We need the central frame of a walking toy's drive: two motors, two gear trains, one for each side. The right side is the left turned half round about the vertical axis, so I give one side. x runs outward from the mid-plane, y along the body, z from the floor.

- Motor: 20.1 mm can, 15.1 over the flats, 25 long; axis at y 33.9, z 47.9; front face at x 7.7, boss 6.1.
- Fixed 2 mm gear pins at (22.4, 47.9) and (10.4, 51.3); gears start at x 9.2 and 5.4.
- Clutch shaft, 2 mm end, at (0, 43.5), from x 0.7; the dog on it starts at x 3.1. A gear is later pressed onto its outer end, against the frame.
- Side plate closes at x 17.5; screws at (±39.3, 32.4) and (0, 60.2), pegs, 2 mm and 2.5 long, at (±24, 60.7).
- Belly screws at (0, ±22), z 25.1; board screws at y -8 and 22, z 66.8. All screws are 2.6 x 8 tapping screws.

Stay within y ±43.8. Tooth forces reach 7 N. Yearly need: 100,000.

Motors, gear pins and clutch shafts all sit in one piece, so their centres need no adjusting on the line. I use acetal, which is stiff and lets the clutch shaft turn in it without a bush.

The frame is a shallow box on each side of a 1.6 mm web, with walls 1.3 to 1.6 mm thick. It parts in the web, so both boxes and all the bosses along x draw freely. Only the belly and board pilots need pin slides, from below and above. All peg holes stop at x 2.5. If they ran in to x 0.8, as the case screws' pilots do, those at y 24 would leave only 0.3 mm of acetal beside the board pilot at y 22, too thin to fill reliably. Stopping short leaves 1.7 mm there and still takes the pegs.

Each motor slides in from the far side into a pocket that tightens to 0.05 mm of room all round at the motor's face, where a 1.3 mm wall locates the boss.

The gear pins press into 1.98 mm holes, 8 and 4.3 mm deep, in bosses that end 0.15 mm short of the gears. The two clutch bores are blind. The 1.2 mm of solid acetal between them backs the shaft while its outer gear is pressed on.

The model, in FreeCAD:

```python
"""Gear frame."""

import math
import FreeCAD as App
import Part
from FreeCAD import Vector

DRAFT = 0.6  # on ribs, bosses and bores
PLAY = 0.2  # on the diameter of a running fit
GRIP = 0.04  # on the diameter of a full press fit; the gear pins take half
PILOT = 2.1
BOSS_D = 5.5
CASE_X = 17.5
CASE_Y = 43.1
CASE_Z = (28.6, 63.8)
CASE_R = 3.8
CASE_WALL = 1.5
CASE_SCREWS = [(-39.3, 32.4), (39.3, 32.4), (0, 60.2)]
CASE_PEGS, PEG_D = [(-24, 60.7), (24, 60.7)], 2
FOOT_Y = 22
FOOT_Z = 25.1
FOOT_PILOT = 6.6
BOARD_SCREWS = (-8, 22)
BOARD_Z = 66.8
MODULE = 0.5
PINION, FIRST, SECOND, CLUTCH, CRANK, IDLER = 10, 36, 40, 42, 22, 16
SHAFT_D = 2
CRANK_Z = 34
HIP_PITCH = MODULE * (CRANK + IDLER)
CLUTCH_AT = Vector(0, CRANK_Z + HIP_PITCH / 2, 0)  # y and z of each shaft
SECOND_AT = CLUTCH_AT + App.Rotation(Vector(0, 0, 1), 37).multVec(Vector(MODULE * (PINION + CLUTCH) / 2, 0, 0))
FIRST_AT = SECOND_AT + App.Rotation(Vector(0, 0, 1), -16).multVec(Vector(MODULE * (PINION + SECOND) / 2, 0, 0))
MOTOR_AT = FIRST_AT + Vector(MODULE * (PINION + FIRST) / 2, 0, 0)
MOTOR_X = 7.7
MOTOR_D = 20.1
MOTOR_FLATS = 15.1
MOTOR_BOSS = 6.1
FIRST_X = (9.2, 12.2, 14.2)
SECOND_X = (5.4, 9.6, 11.6)
DOG_X = (3.1, 5.7)
HUB_D = 4.6
END_PLAY = 0.15
CLUTCH_SHAFT_X = (0.7, 23.7)
DOWEL_X = 1
SIDES = {-1: "right", 1: "left"}
YZ = App.Rotation(Vector(1, 1, 1), 120)  # turns x to y and y to z


def lean(length, draft=DRAFT):
    return abs(length) * math.tan(math.radians(draft))


def cone(start, end, d, draft=DRAFT):
    """A boss or hole of diameter d at start that narrows toward end; a negative draft widens it."""
    start = Vector(*start)
    way = Vector(*end) - start
    if draft:
        return Part.makeCone(d / 2, d / 2 - lean(way.Length, draft), way.Length, start, way)
    return Part.makeCylinder(d / 2, way.Length, start, way)


def case_outline(x, inset=0.0):
    r = CASE_R - inset
    y = CASE_Y - CASE_R
    z0, z1 = CASE_Z[0] + CASE_R, CASE_Z[1] - CASE_R
    up = Vector(0, 0, 1)
    outline = Part.Wire([
        Part.makeCircle(r, Vector(y, z1, 0), up, 0, 90),
        Part.makeLine(Vector(y, z1 + r, 0), Vector(-y, z1 + r, 0)),
        Part.makeCircle(r, Vector(-y, z1, 0), up, 90, 180),
        Part.makeLine(Vector(-y - r, z1, 0), Vector(-y - r, z0, 0)),
        Part.makeCircle(r, Vector(-y, z0, 0), up, 180, 270),
        Part.makeLine(Vector(-y, z0 - r, 0), Vector(y, z0 - r, 0)),
        Part.makeCircle(r, Vector(y, z0, 0), up, 270, 360),
        Part.makeLine(Vector(y + r, z0, 0), Vector(y + r, z1, 0)),
    ])
    outline.Placement = App.Placement(Vector(x, 0, 0), YZ)
    return outline


def motor_outline(s, x, grow):
    """The can of the motor that drives side s, grown all round, at x on that side."""
    r = MOTOR_D / 2 + grow
    w = MOTOR_FLATS / 2 + grow
    h = math.sqrt(r**2 - w**2)
    a = math.degrees(math.acos(w / r))
    at = Vector(s * MOTOR_AT.x, MOTOR_AT.y, 0)
    up = Vector(0, 0, 1)
    outline = Part.Wire([
        Part.makeCircle(r, at, up, a, 180 - a),
        Part.makeLine(at + Vector(-w, h, 0), at + Vector(-w, -h, 0)),
        Part.makeCircle(r, at, up, 180 + a, 360 - a),
        Part.makeLine(at + Vector(w, -h, 0), at + Vector(w, h, 0)),
    ])
    outline.Placement = App.Placement(Vector(s * x, 0, 0), YZ)
    return outline


def across(s, place, x0, x1, d, draft=DRAFT):
    """A boss or hole along x on side s."""
    y, z = place[0], place[1]
    return cone((s * x0, s * y, z), (s * x1, s * y, z), d, draft)


WEB_X, CUP_T = 0.8, 1.3
PEG_END_X = 2.5  # keeps the peg holes clear of the board pilot at y 22

halves = []
for s in SIDES:
    half = Part.makeLoft([case_outline(0, -0.1), case_outline(s * CASE_X, -0.1 + lean(CASE_X))], True, True)
    pocket = Part.makeLoft([case_outline(s * WEB_X, CASE_WALL + 0.05), case_outline(s * CASE_X, CASE_WALL - 0.15)], True, True)
    halves.append(half.cut(pocket))
frame = halves[0].fuse(halves[1]).removeSplitter()

for s in SIDES:
    bosses = [
        Part.makeLoft([motor_outline(s, x, grow) for x, grow in ((0, CUP_T + 0.2), (MOTOR_X + CUP_T, CUP_T + 0.1))], True, True),
        across(s, CLUTCH_AT, 0, DOG_X[0] - END_PLAY, BOSS_D),
        across(s, SECOND_AT, 0, SECOND_X[0] - END_PLAY, HUB_D),
        across(s, FIRST_AT, 0, FIRST_X[0] - END_PLAY, HUB_D + 1.4),
    ]
    bosses += [across(s, place, CASE_X, 0, BOSS_D - 0.3, -DRAFT) for place in CASE_SCREWS]
    bosses += [across(s, place, CASE_X, 0, PEG_D + 2.4, -DRAFT) for place in CASE_PEGS]
    bosses.append(cone((0, s * FOOT_Y, FOOT_Z), (0, s * FOOT_Y, FOOT_Z + FOOT_PILOT + 1.2), BOSS_D, 0))
    for boss in bosses:
        frame = frame.fuse(boss).removeSplitter()
for y in BOARD_SCREWS:
    frame = frame.fuse(cone((0, y, BOARD_Z), (0, y, BOARD_Z - 8.7), BOSS_D, 0)).removeSplitter()

for s in SIDES:
    holes = [
        Part.makeLoft([motor_outline(s, x, grow) for x, grow in ((MOTOR_X, 0.05), (-CASE_X, 0.32))], True, True),
        across(s, MOTOR_AT, MOTOR_X, MOTOR_X + CUP_T, MOTOR_BOSS + 0.15, 0),
        across(s, CLUTCH_AT, CLUTCH_SHAFT_X[0] - 0.1, DOG_X[0], SHAFT_D + PLAY, 0),  # its floor backs the shaft when the drive gear is pressed on
    ]
    holes += [across(s, place, DOWEL_X, FIRST_X[0], SHAFT_D - GRIP / 2, 0) for place in (FIRST_AT, SECOND_AT)]
    holes += [across(s, place, CASE_X, WEB_X, PILOT + 0.1) for place in CASE_SCREWS]
    holes += [across(s, place, CASE_X, PEG_END_X, PEG_D + PLAY) for place in CASE_PEGS]
    holes.append(cone((0, s * FOOT_Y, FOOT_Z), (0, s * FOOT_Y, FOOT_Z + FOOT_PILOT), PILOT, 0))
    for hole in holes:
        frame = frame.cut(hole)
for y in BOARD_SCREWS:
    frame = frame.cut(cone((0, y, BOARD_Z), (0, y, BOARD_Z - 7.5), PILOT, 0))

result = frame.removeSplitter()
Part.show(result)
```
